Our toy jeep wants a row of lamps across the front of its roof. They are decoration only and never light up, but they should match the lamps on the car's nose: 3 mm square eyes, 10 mm apart.

Datum is the roof's top face at its front edge, on the midline. The roof is a 2.5 mm board that you may pierce. A battery holder ends 7.6 mm behind the edge. The flanks' inner faces are 20 mm to each side and rise above the roof from about 3 mm behind the edge, so the row has to fit between them. The whole car may be 120 mm high, and the roof's top is at 70.8 mm.

It is the last body piece that a child pushes in, from above, with no glue. Expect knocks from fingers. Quantity: 30,000 a year.

At a 10 mm pitch, four lamps fit between the flanks: 30 mm between the outer eyes plus a 4.7 mm lobe at each end makes 39.4 mm of the 40 mm there. A fifth would not.

The bar is one upright piece of 2.5 mm plywood. The laser cuts the outline and the square eyes, and scores a broken ring and two short lines round each eye, 0.3 mm deep. That gives the look of a lamp with no print or extra part.

The lobes rise 11.8 mm above the roof, to 82.6 mm from the floor. The valleys between them are only 3.2 mm deep, so the bar stays one solid strip behind the lamps and no lobe stands on a thin neck.

A single tab, 7.5 mm wide and 2.5 mm long, goes down into the roof and ends flush with its underside. Its corners are chamfered 0.3 mm to find the slot. The slot's middle lies 3.75 mm behind the roof's front edge. It is cut 7.45 x 2.45 mm, and a small rib at each end bites 0.15 mm into the tab, so that the bar grips without glue.

CAD program (CadQuery, mm):

```python
"""Lamp bar, drawn flat: x runs to the car's left from the midline, y is the height above the floor (the roof's top is at 70.8).

z points forward from the bar's rear face, which stands 5 behind the roof's front edge.
"""

import math

import cadquery as cq

PLY = 2.5
TAB = 7.5
SCORE_W, SCORE_DEPTH = 0.3, 0.3  # the rings and lines round the eyes are scored, not cut through
LEAD_IN = 0.3
ROOF_Z = 68.3
ROOF_TOP = ROOF_Z + PLY
LAMP_PITCH, LAMP_HOLE = 10.0, 3.0
LOBE_R, LOBE_RISE, VALLEY_RISE = 4.7, 0.9, 2.4
RING_R, RING_ARC = 3.9, 66.0
GLINT_Y, GLINT_L = 2.5, 4.2
ROOF_LAMP_Z = 77.0


def lamp_row(z, count=4):
    return [((k - (count - 1) / 2) * LAMP_PITCH, z) for k in range(count)]


def scores():
    """A ring in four arcs round the lamp's square hole, and a straight line on each side of it."""
    floor = cq.Workplane("XY", origin=(0, 0, PLY - SCORE_DEPTH))
    inner, outer = RING_R - SCORE_W / 2, RING_R + SCORE_W / 2
    c = math.cos(math.radians(RING_ARC / 2))
    s = math.sin(math.radians(RING_ARC / 2))
    arc = (
        floor.moveTo(outer * c, -outer * s)
        .threePointArc((outer, 0), (outer * c, outer * s))
        .lineTo(inner * c, inner * s)
        .threePointArc((inner, 0), (inner * c, -inner * s))
        .close()
        .extrude(SCORE_DEPTH)
    )
    grooves = (
        floor.pushPoints([(-GLINT_Y, 0), (GLINT_Y, 0)])
        .rect(SCORE_W, GLINT_L)
        .extrude(SCORE_DEPTH)
    )
    for quarter in range(4):
        grooves = grooves.union(arc.rotate((0, 0, 0), (0, 0, 1), 90 * quarter))
    return grooves


def tab(length):
    """Runs along y, with a lead-in at both ends."""
    return (
        cq.Workplane("XY")
        .box(TAB, length, PLY, centered=(True, True, False))
        .edges("|Z")
        .chamfer(LEAD_IN)
    )


# outline: a lobe over each lamp, with flat valleys between them
half_width = 1.5 * LAMP_PITCH + LOBE_R
lobe_y = ROOF_LAMP_Z + LOBE_RISE
valley_y = ROOF_LAMP_Z + VALLEY_RISE
half_lobe = math.sqrt(LOBE_R**2 - (valley_y - lobe_y) ** 2)
lobes = lamp_row(lobe_y)

outline = cq.Workplane("XY").moveTo(-half_width, ROOF_TOP).lineTo(-half_width, lobe_y)
for i, (x, y) in enumerate(lobes):
    if i > 0:
        outline = outline.lineTo(x - half_lobe, valley_y)
    end = (x + half_lobe, valley_y) if i < len(lobes) - 1 else (half_width, lobe_y)
    outline = outline.threePointArc((x, y + LOBE_R), end)

bar = outline.lineTo(half_width, ROOF_TOP).close().extrude(PLY)
bar = bar.union(tab(2 * PLY).translate((0, ROOF_TOP, 0)))

bar = bar.cut(
    cq.Workplane("XY")
    .pushPoints(lamp_row(ROOF_LAMP_Z))
    .rect(LAMP_HOLE, LAMP_HOLE)
    .extrude(PLY)
)

lamp_scores = scores()
for x, y in lamp_row(ROOF_LAMP_Z):
    bar = bar.cut(lamp_scores.translate((x, y, 0)))

result = bar
```
